Inside a robot's pedestal, a bracket must hold the fixed end of a cable bundle that the turning base twists by ±167°. Take the centre of the bundle's rubber grommet as datum, with y up and x across; the grommet's axis is horizontal. It snaps into a 3 mm thick edge round a 44 mm hole with two flats 41 mm apart, whose normal lies 59° anticlockwise from x, and its lip is 54 mm across. The bracket hangs from a level face at y = 75 mm with two M6 threads at x = 0, 18 and 42 mm out along the grommet's axis, on the side from which the angle is seen; both count from the edge's face on the other side. Allow for an 80 N pull along the bundle. The space is dry and closed; 300 are needed a year.

The grommet's axis is level and the fixing face looks down, so the part needs two faces at right angles. One strip of 3 mm DC01, laser cut and bent once, gives both, and 3 mm is the edge that the grommet takes. A cast or welded bracket would add tooling or a joint for nothing.

The eye is 64 mm across, so it backs the 54 mm lip all round. It narrows to a 36 mm strip. An 80 N pull with a 69 mm lever to the bend gives 80 × 69 ÷ 54 mm³ = 102 MPa. The first screw hole sees more: there the lever is 73.5 mm, to the middle of the flange's thickness, and 29.4 mm of width is left, so 80 × 73.5 ÷ 44.1 mm³ = 133 MPa. Soft sheet stands that, but only just, as DC01 may yield at 140 MPa. The bend has a 3 mm inside radius, equal to the thickness, so it doesn't crack. The flange is 52 mm long and has two 6.6 mm holes.

The flats keep the grommet from turning with the cables. Tumbling takes the burr off the edges near the cables, and zinc plating keeps off rust.

The part in FreeCAD (millimetres):

```python
"""Pedestal plate."""

import math
import FreeCAD as App
import Part
from FreeCAD import Vector

CLEAR = {3: 3.4, 4: 4.5, 5: 5.5, 6: 6.6, 8: 9, 10: 11, 12: 13.5, 14: 15.5}

BRIDGE_X = 116
BRIDGE_LEG, BRIDGE_DROP, BRIDGE_W, BRIDGE_FLANGE, BRIDGE_BEND, BRIDGE_CLOCK = -30, 75, 36, 52, 3, -121
BRIDGE_HOLES = [(BRIDGE_X, y) for y in (12, -12)]
GROMMET_D = 44
GROMMET_FLATS = 41
GRIP_PLATE = 3


def grommet_hole():
    """Its two flats keep a grommet from turning with the cables."""
    bore = Part.makeCylinder(GROMMET_D / 2, GRIP_PLATE)
    flats = Part.makeBox(GROMMET_FLATS, 2 * GROMMET_D, GRIP_PLATE, Vector(-GROMMET_FLATS / 2, -GROMMET_D, 0))
    return bore.common(flats)


def bridge_strip(end):
    """The eye round the grommet, and the strip that runs on from it to `end`."""
    radius = GROMMET_D / 2 + 10
    half = BRIDGE_W / 2
    # The eye's sides leave its arc at a tangent and meet the strip's edges
    leave = math.atan2(GROMMET_D, half) - math.acos(radius / math.hypot(half, GROMMET_D))
    x, y = radius * math.cos(leave), radius * math.sin(leave)
    arc = Part.Arc(Vector(-x, y, 0), Vector(0, -radius, 0), Vector(x, y, 0)).toShape()
    sides = Part.makePolygon([
        Vector(x, y, 0),
        Vector(half, GROMMET_D, 0),
        Vector(half, end, 0),
        Vector(-half, end, 0),
        Vector(-half, GROMMET_D, 0),
        Vector(-x, y, 0),
    ])
    strip = Part.Face(Part.Wire([arc] + sides.Edges)).extrude(Vector(0, 0, GRIP_PLATE))
    return strip.cut(grommet_hole().rotated(Vector(0, 0, 0), Vector(0, 0, 1), BRIDGE_CLOCK))


outer = BRIDGE_BEND + GRIP_PLATE
fold, under = BRIDGE_DROP - outer, BRIDGE_DROP - GRIP_PLATE


def at(y, z):
    """A point of the flange's profile."""
    return Vector(-BRIDGE_W / 2, y, z)


def bend(radius):
    """The middle of a bend's arc."""
    return at(fold + radius * math.sqrt(0.5), outer - radius * math.sqrt(0.5))


profile = Part.Wire([
    Part.makeLine(at(fold - 1, 0), at(fold, 0)),
    Part.Arc(at(fold, 0), bend(outer), at(BRIDGE_DROP, outer)).toShape(),
    Part.makeLine(at(BRIDGE_DROP, outer), at(BRIDGE_DROP, BRIDGE_FLANGE)),
    Part.makeLine(at(BRIDGE_DROP, BRIDGE_FLANGE), at(under, BRIDGE_FLANGE)),
    Part.makeLine(at(under, BRIDGE_FLANGE), at(under, outer)),
    Part.Arc(at(under, outer), bend(BRIDGE_BEND), at(fold, GRIP_PLATE)).toShape(),
    Part.makeLine(at(fold, GRIP_PLATE), at(fold - 1, GRIP_PLATE)),
    Part.makeLine(at(fold - 1, GRIP_PLATE), at(fold - 1, 0)),
])
flange = Part.Face(profile).extrude(Vector(BRIDGE_W, 0, 0))

plate = bridge_strip(fold).fuse(flange).removeSplitter()
for _, y in BRIDGE_HOLES:
    plate = plate.cut(Part.makeCylinder(CLEAR[6] / 2, GRIP_PLATE + 2, Vector(0, under - 1, y - BRIDGE_LEG), Vector(0, 1, 0)))

result = plate
Part.show(result)
```
